A laboratory instrument has a sloping console that gets splashed and wiped with 70% ethanol. Design the skin that seals its keys. Positions are (u, v): u across from the middle, v up the slope from the front edge.
- The flat face runs from v = 0 to 108. It is 208 mm wide at the front and 214 mm at the back.
- Switch plungers stand at v = 26, at u = −70.5, −42.5, −14 and 14.5, and three for the tare key at u = 40, 52 and 64. Their tips are 0.6 mm above the seat of the skin and travel 0.25 mm at 1.6 N.
- The console is open for 22 mm in height round each key, and for 1.5 mm beyond the key on its left and right. Elsewhere the skin is glued into a recess that follows its outline and is as deep as the skin is thick.
- A display shows through an opening of 142 × 42 mm centred at (0, 63). A clear window of its own, flush with the seat of the skin, closes this opening.
- A bubble level in an 18 mm well at (0, 2) must stay in view.
- 3,000 a year.

The skin has to give 0.35 mm under a finger (0.1 mm of play and 0.25 mm of travel) and let nothing through, so it is one piece of polyester film, 0.254 mm thick. PET stands ethanol and keeps a formed shape.

The five keys are embossed 0.7 mm. That leaves 0.1 mm between film and plunger, so no switch is pressed at rest. The sides of each key slope at 45 degrees, which limits the stretch of the film. Four keys are 14 to 20 mm wide. The tare key is 37 mm wide, which covers its three plungers, so a press near either end still works.

After forming, the outline is routed: 200 mm wide at the front, 210 mm at the back, from v = 5 to 103, with rounded corners that don't lift when wiped. The display opening is cut clean through. A round notch of 10 mm radius in the front edge leaves 1 mm of console round the level's well. A notch of 12 mm radius would come within 1.5 mm of the console's opening at the key at u = −14, and so narrow a glued edge won't reliably keep out ethanol that stands round the level. The smaller notch leaves over 3 mm of glued edge there.

CAD program (CadQuery, mm):

```python
"""Keypad."""

import cadquery as cq

FILM = 0.254
EMBOSS = 0.7
KEYPAD_V, KEYPAD_HALF = (5, 103), (100, 105)
SCREEN_V, SCREEN = 63, (142, 42)
KEY_V = 26
KEYS = [(-70.5, 14, 14, 6.9), (-42.5, 20, 12, 2), (-14, 20, 12, 2), (14.5, 20, 12, 2), (52, 37, 12, 2)]  # u, width, height, corner


def key_face(u, w, h, r, margin=0, z=0):
    face = cq.Sketch().rect(w + 2 * margin, h + 2 * margin).vertices().fillet(r + margin)
    return face.moved(cq.Location(cq.Vector(u, KEY_V, z)))


def keypad_skin(t):
    """What lies under the film (t = 0) or under its top face (t = FILM), with the five embossed keys."""
    skin = (
        cq.Workplane("XY", origin=(0, sum(KEYPAD_V) / 2, -5))
        .rect(230, KEYPAD_V[1] - KEYPAD_V[0] + 20)
        .extrude(5 + t)
    )
    for key in KEYS:
        faces = [key_face(*key, margin=0.4 * t - k * EMBOSS, z=t + k * EMBOSS) for k in (0, 1)]
        skin = skin.union(cq.Workplane("XY").placeSketch(*faces).loft(ruled=True))
    return skin


(v0, v1), (u0, u1) = KEYPAD_V, KEYPAD_HALF
keypad_outline = (
    cq.Workplane("XY", origin=(0, 0, -1))
    .polyline([(u0, v0), (u1, v1), (-u1, v1), (-u0, v0)])
    .close()
    .extrude(3)
    .edges("|Z and <Y")
    .fillet(4)
    .edges("|Z and >Y")
    .fillet(12)
    .cut(cq.Workplane("XY", origin=(0, 2, -1)).circle(10).extrude(3))  # round the level; leaves over 3 mm of glued edge at the keys
    .edges("|Z")
    .edges(cq.selectors.BoxSelector((-14, 0, -1), (14, 8, 2)))
    .fillet(4)
)

screen = (
    cq.Workplane("XY", origin=(0, SCREEN_V, -1))
    .rect(*SCREEN)
    .extrude(3)
    .edges("|Z")
    .fillet(1.5)
)

result = keypad_skin(FILM).cut(keypad_skin(0)).intersect(keypad_outline).cut(screen)
```
